Behind the shoulder of an industrial arm, a motor's plugs and part of the cable harness lie in an opening that needs a removable cover.

- The cover sits on a flat milled seam that leans 35° from the vertical. Measure u down the slope and y across, in mm.
- M4 threads in the seam: u −41, y ±56; u 62, y ±59; u 98, y 0.
- The shoulder's two cheeks rise beside it, 141 apart.
- It may start at u −55 and stand 45 off the seam. Plugs and wires need most of that height.
- It should continue the faceted back of the painted casting below.
- It carries no load but knocks in rental use, and must keep out objects over 1 mm.
- Fitters take it off often, with a screwdriver from outside.
- 1,000 a year.

A faceted shell in this number is an injection moulding. ABS takes knocks, and moulded in white it needs no paint. The wall is 2.5 mm, and 2 mm round the screws.

The shell rises about 35 mm from the seam and is at most 134 mm wide, so it clears the cheeks by at least 3 mm a side. Its upper end, at u −48, is the back's level top facet, which leans 35° from the mould's pull. Its sides have 0.9° of draft.

Each of the five screws stands on a foot 3 mm thick, at the bottom of a notch in the skin. The notches open outward, four to the sides and one down the slope. A screwdriver reaches them straight on, and the mould needs no slides for them.

Some facets lean far over the seam and would end there in a sharp, weak edge. The first 0.8 mm of the rim therefore stands straight up.

The model, in build123d:

```python
"""Shoulder centre cover."""

import math
from collections import defaultdict
from dataclasses import dataclass
from functools import cache
from build123d import *

J2_AHEAD, J2_HEIGHT = 100, 472
COVER_WALL = 2.5
COVER_DRAFT = 1.5
COVER_LIP = 0.8                         # blunts a rim that leans far over its seam
CLEARANCE = {3: 3.4, 4: 4.5, 5: 5.5, 6: 6.6, 8: 9, 10: 11, 12: 13.5}
SHOULDER_LEAN = 35
SHOULDER_SPAN = 150
HUMP_SEAM = 56                          # the centre cover's seam, behind the cheeks' centre line
HUMP_LEDGE, HUMP_BACK, HUMP_HALF, HUMP_TOP = 277, 98, 68.5, 421                 # the hump's lower edge, back, half width and top


def sin(angle):
    return math.sin(math.radians(angle))


def cos(angle):
    return math.cos(math.radians(angle))


def tan(angle):
    return math.tan(math.radians(angle))


def polar(r, angle, about=(0, 0)):
    return about[0] + r * cos(angle), about[1] + r * sin(angle)


def grid(xs, ys):
    return [(x, y) for x in xs for y in ys]


def both(value):
    return -value, value


def mirrored(corners):
    """An outline that is symmetric about its x axis, from its lower half."""
    return [*corners, *((x, -y, *rest) for x, y, *rest in reversed(corners) if y)]


def level(z, out=1):
    return Plane((0, 0, z), (1, 0, 0), (0, 0, out))


def on(plane, x=0, y=0, z=0, turn=0, flip=False):
    """The plane moved within itself, turned about its normal, and perhaps turned over."""
    return Plane(plane.from_local_coords((x, y, z)), plane.x_dir * cos(turn) + plane.y_dir * sin(turn), -plane.z_dir if flip else plane.z_dir)


def face_through(stretches):
    """A face bounded by points and three-point arcs, with straight lines between them."""
    with BuildSketch() as sketch:
        with BuildLine():
            for this, following in zip(stretches, stretches[1:] + stretches[:1]):
                if len(this) == 3:
                    ThreePointArc(*this)
                if (Vector(this[-1]) - Vector(following[0])).length > 1e-6:
                    Line(this[-1], following[0])
        make_face()
    return sketch.sketch.face()


def outline(corners, inset=0):
    """A polygon of corners (x, y) or (x, y, radius), drawn smaller all round by inset."""
    points = [Vector(*c[:2]) for c in corners]
    if sum(a.cross(b).Z for a, b in zip(points, points[1:] + points[:1])) < 0:
        return outline(corners[::-1], inset)
    stretches = []
    for k, corner in enumerate(corners):
        a, b = (points[k] - points[k - 1]).normalized(), (points[(k + 1) % len(points)] - points[k]).normalized()
        turn = math.atan2(a.cross(b).Z, a.dot(b))
        point = points[k] + Vector(-a.Y - b.Y, a.X + b.X) * (inset / (1 + a.dot(b)))
        if len(corner) == 2:
            stretches.append([point])
            continue
        r = max(corner[2] - inset * math.copysign(1, turn), 0.5) if inset else corner[2]
        leg = r * abs(math.tan(turn / 2))
        stretches.append([point - a * leg, point + (b - a).normalized() * (math.hypot(r, leg) - r), point + b * leg])
    return face_through(stretches)


def rectangle(x0, x1, y0, y1, r=0):
    return outline([(x, y, r) if r else (x, y) for x, y in ((x0, y0), (x1, y0), (x1, y1), (x0, y1))])


def wrap(circles, inset=0):
    """The outline of a band laid anticlockwise round circles (x, y, r); it runs inside those whose r is negative."""
    normals = [math.degrees(math.atan2(b[1] - a[1], b[0] - a[0]) - math.acos((a[2] - b[2]) / math.dist(a[:2], b[:2])))
               for a, b in zip(circles, circles[1:] + circles[:1])]
    arcs = []
    for k, (x, y, r) in enumerate(circles):
        sweep = (normals[k] - normals[k - 1]) % 360 - (360 if r < 0 else 0)
        arcs.append([polar(r - inset, normals[k - 1] + sweep * share, (x, y)) for share in (0, 0.5, 1)])
    return face_through(arcs)


def prism(plane, face, z0, z1, taper=0):
    with BuildPart() as part:
        extrude(plane.offset(z0) * face, z1 - z0, taper=taper)
    return part.part


def spun(plane, profile):
    """A profile of (radius, height) corners revolved about the plane's normal."""
    with BuildPart() as part:
        revolve(Plane.XZ * outline(profile), Axis.Z)
    return plane * part.part


def sharp_edges(part):
    """The edges at which two faces meet at an angle."""
    faces = defaultdict(list)
    for face in part.faces():
        for edge in face.edges():
            faces[edge].append(face)
    return [e for e, pair in faces.items() if len(pair) == 2 and pair[0].normal_at(e @ 0.5).get_angle(pair[1].normal_at(e @ 0.5)) > 20]


def shoulder_cheek(y):
    """A plane on the shoulder joint, J2, that looks outward, with x along the cheek toward the motor."""
    return Plane((-J2_AHEAD, y, J2_HEIGHT), (sin(SHOULDER_LEAN), 0, -cos(SHOULDER_LEAN)), (0, 1 if y > 0 else -1, 0))


HUMP = Plane(shoulder_cheek(0).from_local_coords((SHOULDER_SPAN, HUMP_SEAM, 0)), shoulder_cheek(0).x_dir, shoulder_cheek(0).y_dir)
HUMP_FRONT = -50                        # a limit along the seam, 2 beyond the cover's upper end
HUMP_SCREWS = [*grid([-41], both(56)), *grid([62], both(59)), (98, 0)]


def hump(inset=0):
    """The faceted back of the shoulder, between the cheeks."""
    plan = mirrored([(-60, -HUMP_HALF), (72, -HUMP_HALF, 8), (HUMP_BACK - 1, -37, 8), (HUMP_BACK, 0, 60)])
    profile = [(-60, 255), (110, 255), (110, 332), (62, 396, 70), (24, HUMP_TOP, 40), (-60, HUMP_TOP)]
    with BuildPart() as part:
        add(prism(level(0), outline(plan, inset), HUMP_LEDGE - 2, 430, taper=COVER_DRAFT))
        add(prism(Plane.XZ, outline(profile, inset), -80, 80), mode=Mode.INTERSECT)
        fillet([e for e in sharp_edges(part.part) if min(v.Z for v in e.vertices()) > 345 and max(v.X for v in e.vertices()) > -40], 4 - inset)
    return part.part


@dataclass
class Cover:
    """shape(inset) gives the outside or the hollow. Each screw (x, y, seat height, angle) sits in a notch that opens toward its angle."""
    shape: object
    screws: list
    screw: int
    corner: float = 0                   # the radius at which the notches' walls meet the skin inside

    def notch(self, x, y, angle, r):
        return wrap([(x, y, r), (*polar(20, angle, (x, y)), r)])

    def outside(self):
        with BuildPart() as part:
            add(self.shape(0))
            for x, y, seat, angle in self.screws:
                add(prism(level(seat + 50, -1), self.notch(x, -y, -angle, self.screw + 0.5 + 50 * tan(1)), 0, 50, taper=1), mode=Mode.SUBTRACT)
                add(spun(on(Plane.XY, x, y), [(0, 0), (CLEARANCE[self.screw] / 2, 0), (CLEARANCE[self.screw] / 2 + seat * tan(0.6), seat), (0, seat)]), mode=Mode.SUBTRACT)
        return part.part

    def hollow(self):
        with BuildPart() as part:
            add(self.shape(COVER_WALL))
            for x, y, seat, angle in self.screws:
                cup = seat - COVER_WALL if seat > 5 else -2
                add(prism(level(cup + 60, -1), self.notch(x, -y, -angle, self.screw + 2.5 + 60 * tan(1)), 0, 60, taper=1), mode=Mode.SUBTRACT)
                if cup > 0:
                    add(prism(level(seat, -1), self.notch(x, -y, -angle, self.screw + 0.3), 0, seat + 2, taper=1), mode=Mode.SUBTRACT)
            if self.corner:
                fillet([e for e in sharp_edges(part.part) if max(v.Z for v in e.vertices()) > 0], self.corner)
        return part.part

    def moulding(self):
        with BuildPart() as part:
            add(self.outside())
            add(self.hollow(), mode=Mode.SUBTRACT)
        return part.part


def centre_cover_shape(inset):
    with BuildPart() as part:
        add(HUMP.to_local_coords(hump(inset)))
        add(prism(Plane.XY, rectangle(HUMP_FRONT + inset, 150, -90, 90), -bool(inset), 70, taper=3), mode=Mode.INTERSECT)
        if not inset:
            split(bisect_by=level(COVER_LIP))
            extrude(part.faces().sort_by(Axis.Z)[0], COVER_LIP)
    return part.part


CENTRE_COVER = Cover(centre_cover_shape, [(x, y, 3, math.copysign(90, y) if y else 0) for x, y in HUMP_SCREWS], 4)


@cache
def make_shoulder_centre_cover():
    return CENTRE_COVER.moulding()


result = make_shoulder_centre_cover()
```
